A hand knob on top of a mower sets the cutting height through a gear below. Design the shaft and gear between them, as one part.

Heights are from the gear's underside. The mating ring gear has 39 teeth of module 2, 20° pressure angle and a profile shift of -0.3. It is 8 mm wide at the same level, with its axis 52 mm away; the knob must turn three times as far as the ring. A fixed peg, 9.8 mm across at its tip and 10 mm at the gear's underside, enters from below to a height of 9.8 mm, from a shoulder on which the part can rest. The upper bearing is a 16.2 mm bore from 51 to 59.7 mm. Above it an O-ring of 15.6 x 2 seals up to 62 mm. The knob has a socket with two flats, 8.1 mm apart in an 11.1 mm bore, up to 71 mm; from that end down, flats and bore widen by 0.55° a side. The knob is held by a 3.9 mm thread-forming screw from above.

A user may twist with 3 N m against a jammed cutter. 20,000 a year.

A third of 39 gives 13 teeth. So few would be undercut at the root, so the profile is shifted by +0.3; with the ring's -0.3 the distance stays 52 mm.

I mould gear and shaft together in unfilled PA6, which is tough and smooth enough to run in the bearing and against the O-ring. The shaft is hollow from below, with a wall of about 3.4 mm, and this bore also turns on the peg. A groove in the gear's underside thins the material between hub and teeth, so the teeth shrink more evenly. With a draft of 1° a side, this groove widens from 1.8 mm at its floor to 2 mm at its mouth, so it leaves the mould freely. If it narrowed to 1.6 mm instead, it would grip the mould.

The shaft tapers to about 15.8 mm at the seal. Four ribs along it end just under the upper bearing and stop the part from rising. The top has two flats 8 mm apart and a hole for the screw.

3 N m at the 13 mm pitch radius puts 231 N on a tooth. That overload has to be tested.

The part in FreeCAD (millimetres):

```python
"""Height pinion. The gear's underside, from which the brief measures heights, is at z = 141."""

import math
import FreeCAD as App
import Part
from FreeCAD import Vector

MODULE = 2
PINION_TEETH = 13
WALL = 3
BIG_PILOT = 3.1


def flare(z0, z1, draft):
    return abs(z1 - z0) * math.tan(math.radians(draft))


def polar(r, angle):
    return r * math.cos(math.radians(angle)), r * math.sin(math.radians(angle))


def oblong(x0, x1, y0, y1, z):
    return Part.makePolygon([Vector(x0, y0, z), Vector(x1, y0, z), Vector(x1, y1, z), Vector(x0, y1, z), Vector(x0, y0, z)])


def block(x0, x1, y0, y1, z0, z1, draft=1.0):
    more = flare(z0, z1, draft)
    return Part.makeLoft([oblong(x0, x1, y0, y1, z0), oblong(x0 - more, x1 + more, y0 - more, y1 + more, z1)], True, True)


def rib(x0, x1, z0, z1, thick=1.6, draft=0.6):
    return block(x0, x1, -thick / 2, thick / 2, z0, z1, draft)


def turned(profile):
    """A profile (radius, z) revolved about the z axis."""
    points = [Vector(r, 0, z) for r, z in profile]
    face = Part.Face(Part.makePolygon(points + points[:1]))
    return face.revolve(Vector(0, 0, 0), Vector(0, 0, 1), 360)


def post(d, z0, z1, draft=1.0):
    return turned([(0, z0), (d / 2, z0), (d / 2 + flare(z0, z1, draft), z1), (0, z1)])


def tube(outer, inner, z0, z1, draft=0.6):
    more = flare(z0, z1, draft)
    return turned([(inner / 2, z0), (outer / 2, z0), (outer / 2 + more, z1), (inner / 2 - more, z1)])


def pilot(d, z0, z1):
    """The drafted hole of a thread-forming screw, d across at half its depth."""
    more = flare(z0, z1, 0.55) / 2
    return turned([(0, z0), (d / 2 - more, z0), (d / 2 + more, z1 - 0.4), (d / 2 + more + 0.4, z1), (0, z1)])


def around(solid, count, first=0.0):
    return [solid.rotated(Vector(0, 0, 0), Vector(0, 0, 1), first + 360 * k / count) for k in range(count)]


GEAR_Z = 141
GEAR_W = 8
KNOB_FLOOR_Z = 203
SHAFT_FLAT = 8
SHAFT_END_D = 11
SHAFT_END_Z = 212


def flatted(d, across_flats, z0, z1, draft=0.55):
    return post(d, z0, z1, draft).common(block(-across_flats / 2, across_flats / 2, -d, d, z0, z1, draft))


def spline(points):
    curve = Part.BSplineCurve()
    curve.interpolate(points)
    return curve.toShape()


def gear_outline(teeth, shift, z, backlash=0.3):
    """Involute teeth of 20 degrees, the first pointing along y."""
    pitch, alpha = MODULE * teeth / 2, math.radians(20)
    base, tip, root = pitch * math.cos(alpha), pitch + MODULE * (1 + shift), pitch - MODULE * (1.25 - shift)

    def involute(r):
        a = math.acos(min(base / r, 1))
        return math.tan(a) - a

    def half(r):
        thick = MODULE * (math.pi / 2 + 2 * shift * math.tan(alpha)) - backlash / 2
        return math.degrees(thick / (2 * pitch) + involute(pitch) - involute(r))

    radii, edges = [root + (tip - root) * k / 5 for k in range(6)], []
    for k in range(teeth):
        a = 90 + 360 * k / teeth
        up = [Vector(*polar(r, a - half(r)), z) for r in radii]
        down = [Vector(*polar(r, a + half(r)), z) for r in reversed(radii)]
        following = Vector(*polar(root, a + 360 / teeth - half(root)), z)
        edges += [
            spline(up),
            Part.LineSegment(up[-1], down[0]).toShape(),
            spline(down),
            Part.LineSegment(down[-1], following).toShape(),
        ]
    return Part.Face(Part.Wire(edges))


SHIFT = 0.3

top = GEAR_Z + GEAR_W
pinion = gear_outline(PINION_TEETH, SHIFT, GEAR_Z).extrude(Vector(0, 0, GEAR_W))
shaft = turned([(0, top), (8.4, top), (7.87, KNOB_FLOOR_Z - 0.6), (7.3, KNOB_FLOOR_Z), (0, KNOB_FLOOR_Z)])
ribs = around(rib(6, 10.2, KNOB_FLOOR_Z - WALL - 8.3, top - 1, 1.6), 4)  # bear under the journal
shaft_end = flatted(SHAFT_END_D, SHAFT_FLAT, SHAFT_END_Z, KNOB_FLOOR_Z)
pinion = pinion.multiFuse([shaft, shaft_end] + ribs).removeSplitter()

bore = turned([(0, GEAR_Z), (5.6, GEAR_Z), (5.1, GEAR_Z + 0.6), (4.5, KNOB_FLOOR_Z - 4), (0, KNOB_FLOOR_Z - 4)])
pinion = pinion.cut(bore)
pinion = pinion.cut(pilot(BIG_PILOT, KNOB_FLOOR_Z - 1.5, SHAFT_END_Z))
pinion = pinion.cut(tube(19, 15.4, GEAR_Z + 5, GEAR_Z - 0.1, 1))  # groove, widest at its mouth

result = pinion.removeSplitter()
Part.show(result)
```
